In a robotic mower the cutter motor hangs in a cup that slides 35 mm up and down to set the cutting height. This part guides the cup and keeps it from turning. z = 0 is the top of the chassis bosses that carry it.

- Eight bosses at radius 62, the first at 22.5°, for 3.5 mm screws.
- A rubber boot's flange, 1 mm thick and 57.5 mm in radius, lies on a chassis rim at z = −1.2. Its bead at radius 54, which stands 0.6 mm above the flange, must be pressed down all round.
- The cup narrows downward by 0.5° a side. At its lowest position it measures 73.8 mm across at z = 31.8, with three ribs at 60°, 180° and 300°, 4.2 mm wide there and reaching 40.9 mm from the axis.
- There its three lugs, at radius 42.5 over the ribs, must land at z = 31.8, with up to 470 N together.
- Clippings and damp may get in. 60,000 a year.

I mould it in PA6, which slides well and is tough enough for the lugs' knocks.

The bore must be drafted to leave the mould. I draft it the same way as the cup, 0.55° and narrower at the bottom, so the two cannot wedge as the cup goes down. Its top is 74.2 mm across. At the lowest position this leaves about 0.35 mm in the bore and a quarter of a millimetre in the three slots; higher up the play grows, to about 1 mm.

The tube ends at z = 31.8 and is itself the lower stop. The lugs land on the walls round the slots, about 2.5 mm thick.

A flange 113 mm across and 4 mm thick covers the boot's bead, and eight ears carry the screws. As the ears rest on the bosses, the squeeze on the rubber is set by height and not by tightening. Three ribs brace the tube on the flange.

The part in build123d (millimetres):

```python
"""Cup guide. Here z is the height above the lawn: the brief's z = 0 is z = 105.2."""

import math
from build123d import *

CUT = Mode.SUBTRACT
CUT_RANGE = (25, 60)
CUP_Z = (21, 122)
CUP_R = 37
CUP_DRAFT = 0.5
CUP_RIB = 4
BELLOWS_GAP = 1.2
CUP_BOSS, GUIDE_PLAY = 10, 0.3  # the cup's bosses land on the guide at the lowest cut, where the play is least
TOWER_R, TOWER_Z, GUIDE_TOP, GUIDE_SCREW_R = 52, 104, CUT_RANGE[0] + CUP_Z[1] - CUP_BOSS, 62
GUIDE_SCREWS, GUIDE_FLANGE = 8, 4
GUIDE_ANGLES = [360 / GUIDE_SCREWS * (k + 0.5) for k in range(GUIDE_SCREWS)]
CLEAR = {2.2: 2.6, 2.9: 3.4, 3.5: 4, 3.9: 4.5}


def oblong(x0, x1, y0, y1, r=0):
    return [(x0, y0, r), (x1, y0, r), (x1, y1, r), (x0, y1, r)]


def polar(r, degrees, at=(0, 0)):
    return (at[0] + r * math.cos(math.radians(degrees)), at[1] + r * math.sin(math.radians(degrees)))


def inset(points, d, closed=True):
    """The outline moved by d to its left (inward if it runs counter-clockwise); corner radii follow."""
    out, n = [], len(points)
    for k, p in enumerate(points):
        here = Vector(*p[:2])
        a = (here - Vector(*points[k - 1][:2])).normalized() if closed or k else None
        b = (Vector(*points[(k + 1) % n][:2]) - here).normalized() if closed or k < n - 1 else a
        a = b if a is None else a
        q = here + Vector(-a.Y - b.Y, a.X + b.X) * (d / (1 + a.dot(b)))
        r = p[2] if len(p) > 2 else 0
        out.append((q.X, q.Y, max(r - math.copysign(1, a.cross(b).Z) * d, 0.3)) if r else (q.X, q.Y))
    return out


def plan(points, z=0, d=0, on=Plane.XY):
    """A polygon with rounded corners, d smaller all round, at the height z over a plane."""
    if sum(p[0] * q[1] - p[1] * q[0] for p, q in zip(points, points[1:] + points[:1])) < 0:
        points = points[::-1]
    points, corners = inset(points, d), []
    for k, p in enumerate(points):
        here = Vector(*p[:2], z)
        a, b = ((Vector(*q[:2], z) - here).normalized() for q in (points[k - 1], points[(k + 1) % len(points)]))
        r, half = p[2] if len(p) > 2 else 0, math.acos(max(a.dot(b), -1)) / 2
        run = r / math.tan(half)
        corners.append((here + a * run, here + (a + b).normalized() * (r / math.sin(half) - r), here + b * run) if r else (here,))
    edges = []
    for c, following in zip(corners, corners[1:] + corners[:1]):
        if len(c) == 3:
            edges.append(Edge.make_three_point_arc(*c))
        edges.append(Edge.make_line(c[-1], following[0]))
    return on * Face(Wire(edges))


def drafted(points, z0, z1, degrees, d=0, on=Plane.XY):
    """Two sections for a ruled loft: the outline at z0, and at z1, where the draft has made it smaller."""
    return [plan(points, z0, d, on), plan(points, z1, d + abs(z1 - z0) * math.tan(math.radians(degrees)), on)]


def taper(points, z0, z1, degrees=1, d=0, on=Plane.XY):
    """The solid between those two sections."""
    return Solid.make_loft([f.outer_wire() for f in drafted(points, z0, z1, degrees, d, on)], True)


def peg(at, d, z0, z1, degrees=0.6, on=Plane.XY):
    """A round boss or core pin: d across at z0, smaller by its draft at z1."""
    base = Plane(on.from_local_coords((*at[:2], z0)), z_dir=on.z_dir * math.copysign(1, z1 - z0))
    if not degrees:
        return Solid.make_cylinder(d / 2, abs(z1 - z0), base)
    return Solid.make_cone(d / 2, d / 2 - abs(z1 - z0) * math.tan(math.radians(degrees)), abs(z1 - z0), base)


def rib(a, b, thick, z0, z1, degrees=0.6, on=Plane.XY):
    """A straight rib from a to b: thick at its root z0, thinner at z1."""
    n = Vector(a[1] - b[1], b[0] - a[0]).normalized() * (thick / 2)
    return taper([(p[0] + s * n.X, p[1] + s * n.Y) for p, s in ((a, -1), (b, -1), (b, 1), (a, 1))], z0, z1, degrees, on=on)


def fused(first, *others, less=()):
    """One solid from several, less some; a plain solid for a builder to add."""
    body = first.fuse(*others) if others else first
    for cutter in less:
        body = body.cut(cutter)
    return max(body.solids(), key=lambda s: s.volume)


def lug(at, root, r):
    """A round-ended outline that reaches from a root out round a hole."""
    way = (Vector(*at) - Vector(*root)).normalized()
    side, tip = Vector(-way.Y, way.X), Vector(*at) + way * r
    return [(p.X + s * side.X * r, p.Y + s * side.Y * r, corner) for p, s, corner in ((Vector(*root), -1, 0), (tip, -1, r - 0.4), (tip, 1, r - 0.4), (Vector(*root), 1, 0))]


def guide_body(w, z0, z1, degrees):
    """The room for the cup and its ribs, w larger at z0. It is drafted the same way as the cup, so the two cannot wedge."""
    less = CUP_BOSS * math.tan(math.radians(CUP_DRAFT)) - GUIDE_PLAY / 2 - w
    slots = [Rot(0, 0, 60 + 120 * k) * taper(oblong(CUP_R - 3, CUP_R + 4.1, -CUP_RIB / 2, CUP_RIB / 2), z0, z1, degrees, less - 0.2) for k in range(3)]
    return fused(peg((0, 0), 2 * (CUP_R - less) + 0.1, z0, z1, degrees), *slots)


z = TOWER_Z + BELLOWS_GAP
with BuildPart() as guide:
    add([peg((0, 0), 2 * TOWER_R + 9, z, z + GUIDE_FLANGE, 2), *(taper(lug(polar(GUIDE_SCREW_R, a), polar(TOWER_R, a), 5.5), z, z + GUIDE_FLANGE, 2) for a in GUIDE_ANGLES)])
    add([guide_body(2.8, z + 1, GUIDE_TOP, 0.6), *(rib(polar(CUP_R + 1.5, a), polar(TOWER_R + 2, a), 2, z + 2, z + 15) for a in (0, 120, 240))])
    add([guide_body(0, GUIDE_TOP + 0.1, z - 0.1, CUP_DRAFT + 0.05), *(peg(polar(GUIDE_SCREW_R, a), CLEAR[3.5], z, z + GUIDE_FLANGE, 0) for a in GUIDE_ANGLES)], mode=CUT)

result = guide.part
```
